This is the innermost stage of a telescopic robot arm. All heights count from its lower end. A 15 mm guide rail lies on one face from 72 to 812 mm, with M3 screws every 40 mm, and the stage runs in a 36 mm wide channel, whose lower end cap leaves an opening 34 mm wide. The face opposite takes the hand's two M5 screws at 9 and 23 mm, which hold in a tang that reaches 32 mm up inside the stage, and a chain carrier's M4 at 627, 687 and 747 mm, 8 mm off the middle. A belt grip needs two M4 at 728 and 756 mm on one side, 32 mm from the rail's face. A safety stop above the rail takes M4 at 839 and 852 mm. Four 6 mm and two 4 mm hoses and a cable come in near 612 mm and leave near 53 mm. Hand and load weigh 7 kg, hang up to 720 mm below the lower of two guide blocks 240 mm apart, and are braked at up to 33 m/s². 300 a year.

It must be light, stiff both ways and hollow for the hoses, so I take rectangular 6063-T6 tube, 32 x 40 mm with a 4 mm wall, sawn to 862 mm. The 32 mm leaves 2 mm on either side in the channel, and 1 mm in its end cap.

Braking gives 7 x 33 = 231 N, or 166 N m at the guide block. Even across the narrow way that is 166,000 / 4,520 = 37 N/mm². Strength is ample; bending is what counts. The tube gives below its guide blocks and between them, in such a stop by up to 166,000 x 720 x (720 + 240) / (3 x 70,000 x 72,400) = 7.5 mm.

The 4 mm wall is there for threads too: M3 for the rail, M4 for grip, carrier and stop, all cut straight into it. Hoses enter by an 11 x 50 mm slot in one side and leave by a 20 x 36 mm slot above the hand. Both have round ends, but these alone would leave the rims square, and the hoses bend over them: so I break these edges by 0.5 mm, inside and out.

The part in CadQuery (millimetres):

```python
"""Product final stage. Its lower end lies at z = 388, its middle at x = -88 and the rail's face at y = 0."""

import cadquery as cq


def grid(firsts, seconds):
    return [(a, b) for a in firsts for b in seconds]


def pair(half, middle=0):
    return (middle - half, middle + half)


def row(middle, pitch, count):
    return [middle + pitch * (k - (count - 1) / 2) for k in range(count)]


def mid(span):
    return (span[0] + span[1]) / 2


CLEAR = {3: 3.4, 4: 4.5, 5: 5.5, 6: 6.6, 8: 9, 10: 11, 16: 17.5}
GUIDE_MINI = dict(pitch=40, screw=3)
BUFFER_L = 20
OVERRUN = 5  # of every servo axis, from either end of its stroke to the buffer
PRODUCT_LIFT = 800
BELT_T = 2
DRIVE_80 = dict(over=46.6)
PRODUCT = dict(side=-1, stroke=PRODUCT_LIFT // 2, final_top=1250, carrier=(995, 1155))
ARM_X, FINAL_W, FINAL_D, FINAL_WALL, FINAL_BOTTOM = -88, 32, 40, 4, 388
DROP_STOP_Z = (780, 795)
DOG_L = 26
DOG_SCREWS = [(0, -6), *grid(pair(8), [7])]
FINAL_RAIL_Z = 830
FINAL_RAIL_L = 740
DOUBLER_V = 0.4
RUN_V = DRIVE_80["over"] / 2 + DOUBLER_V  # the teeth of each run
GRIP_T = 13
GRIP_BOLT = 14
MOVING_GRIP_Z = 1130
GRIP_V = RUN_V + BELT_T
CARRIER_SCREW_X = -96
FOOT_SCREWS_Z, HOSE_OUT_Z, HOSE_IN_Z = (397, 411), 441, 1000
RIM_BREAK = 0.5  # off the edges of both hose slots


def shifted(places, by):
    return [(a + by[0], b + by[1]) for a, b in places]


def rail_holes(guide, middle, length):
    return row(middle, guide["pitch"], int((length - 12) // guide["pitch"]) + 1)


def v_span(arm, a, b):
    return (arm["side"] * a, arm["side"] * b)


FINAL_RAIL_SCREWS = grid([ARM_X], rail_holes(GUIDE_MINI, FINAL_RAIL_Z, FINAL_RAIL_L))


def dog_z(arm):
    return DROP_STOP_Z[1] + arm["stroke"] + OVERRUN + BUFFER_L + DOG_L / 2


def dog_screws(arm):
    return shifted(DOG_SCREWS, (ARM_X, dog_z(arm)))


def carrier_screws(arm):
    return grid([CARRIER_SCREW_X], row(mid(arm["carrier"]), 60, 3))


arm = PRODUCT

wide, deep = pair(FINAL_W / 2, ARM_X), sorted(v_span(arm, 0, -FINAL_D))
inner_wall, outer_wall = v_span(arm, 0, -FINAL_WALL), v_span(arm, -FINAL_D, FINAL_WALL - FINAL_D)

stage = (
    cq.Workplane("XY", origin=(ARM_X, mid(deep), FINAL_BOTTOM))
    .rect(FINAL_W, FINAL_D)
    .extrude(arm["final_top"] - FINAL_BOTTOM)
    .edges("|Z")
    .fillet(2)
    .moveTo(0, 0)
    .rect(FINAL_W - 2 * FINAL_WALL, FINAL_D - 2 * FINAL_WALL)
    .cutThruAll()
)

inner_holes = (
    cq.Workplane("XZ", origin=(0, min(inner_wall), 0))
    .pushPoints(FINAL_RAIL_SCREWS)
    .circle(GUIDE_MINI["screw"] / 2)
    .pushPoints(dog_screws(arm))
    .circle(4 / 2)
    .extrude(-FINAL_WALL)
)
outer_holes = (
    cq.Workplane("XZ", origin=(0, min(outer_wall), 0))
    .pushPoints(carrier_screws(arm))
    .circle(4 / 2)
    .pushPoints(grid([ARM_X], FOOT_SCREWS_Z))
    .circle(CLEAR[5] / 2)
    .pushPoints([(ARM_X, HOSE_OUT_Z)])
    .slot2D(36, 20, 90)
    .extrude(-FINAL_WALL)
)
grip_holes = (
    cq.Workplane("YZ", origin=(wide[0], 0, 0))
    .pushPoints(grid([arm["side"] * (-GRIP_V - GRIP_T / 2)], pair(GRIP_BOLT, MOVING_GRIP_Z)))
    .circle(4 / 2)
    .extrude(FINAL_WALL)
)
hose_in = (
    cq.Workplane("YZ", origin=(wide[1] - FINAL_WALL, 0, 0))
    .pushPoints([(arm["side"] * -29.5, HOSE_IN_Z)])
    .slot2D(50, 11, 90)
    .extrude(FINAL_WALL)
)
stage = stage.cut(inner_holes).cut(outer_holes).cut(grip_holes).cut(hose_in)


def on_rim(edge):
    at = edge.Center()
    if abs(at.z - HOSE_OUT_Z) < 19:
        return any(abs(at.y - y) < 0.01 for y in outer_wall)
    return abs(at.z - HOSE_IN_Z) < 26 and any(abs(at.x - x) < 0.01 for x in (wide[1] - FINAL_WALL, wide[1]))


result = stage.edges().filter(on_rim).chamfer(RIM_BREAK)  # the hoses bend over them, inside and out
```
